A hydraulic oil tank is welded up from a floor, a lid and walls. Design the wall piece that holds the two ports; where the seams between the wall pieces lie is up to you.

- Tank outside: 320 wide (x), 210 deep, with 394 mm between floor and lid. It should hold 25 litres to the brim.
- Suction spigot, 40 mm outside, through the rear face at x -63, 34 mm above the floor, welded in.
- Drain nipple with a 12 mm bore, welded on the rear face at x -120, 299 mm above the floor.
- The tank breathes to the air, so it holds only the oil's own head, plus sloshing as the machine drives.
- It must not weep; fewer seams are better.
- 150 a year.

Four separate walls would need four upright seams. I fold the rear wall and the right-hand side from one sheet, so that a second angle of the same outline closes the tank with only two. Each angle's free edge stops 3 mm short on one side and butts against the inside of the other, which sets the tank square for welding.

The sheet is 3 mm S355. Pressure hardly matters, since 394 mm of oil is about 3.5 kPa; 3 mm is there for tight welds and for holding the spigot. Inside it leaves 314 x 204 x 394 mm, or 25.2 litres. The bend has a 4 mm inner radius.

Both ports are cut by the laser in the flat. The suction hole is 40.4 mm, so the spigot slips in with 0.2 mm all round. The drain hole is 12 mm, equal to the nipple's bore, because the nipple stands on the outside.

The part in OpenSCAD (millimetres):

```openscad
// Tank rear wall.

$fn = 96;

WELD_GAP = 0.4;  // a cut hole over the piece that is welded into it
TUB_FLOOR = 150;
TANK_X = 160;
TANK_REAR = 195;
TANK_FRONT = 405;
TANK_TOP = 560;
TANK_T = 3;
TANK_FLOOR_T = 6;
TANK_LID_T = 10;
CASE_DRAIN = [-120, 455];
CASE_DRAIN_BORE = 12;
SUCTION_AT = [-63, 190];
SUCTION_D = 40;

TANK_D = (TANK_FRONT - TANK_REAR) / 2;
TANK_H = TANK_TOP - TANK_LID_T - TUB_FLOOR - TANK_FLOOR_T;
BEND_R = 4;  // inner radius
eps = 0.01;

function arc(centre, r, from, to, steps = $fn / 4) =
    [for (i = [0:steps])
        let (a = from + (to - from) * i / steps)
        centre + r * [cos(a), sin(a)]];

// The section of the bent sheet: the rear wall and one side wall.
module angle_section() {
    bend = [TANK_X - TANK_T - BEND_R, -TANK_D + TANK_T + BEND_R];
    polygon(concat(
        [[TANK_T - TANK_X, -TANK_D]],
        arc(bend, BEND_R + TANK_T, -90, 0),
        [[TANK_X, TANK_D], [TANK_X - TANK_T, TANK_D]],
        arc(bend, BEND_R, 0, -90),
        [[TANK_T - TANK_X, TANK_T - TANK_D]]
    ));
}

// A hole through the rear wall; at is the machine's x and height.
module rear_hole(at, d) {
    translate([at[0], -TANK_D - eps, at[1] - TUB_FLOOR - TANK_FLOOR_T])
        rotate([-90, 0, 0])
            cylinder(d = d, h = TANK_T + 2 * eps);
}

// Two of these angles make the tank's four walls.
difference() {
    linear_extrude(height = TANK_H) angle_section();
    rear_hole(SUCTION_AT, SUCTION_D + WELD_GAP);
    rear_hole(CASE_DRAIN, CASE_DRAIN_BORE);
}
```
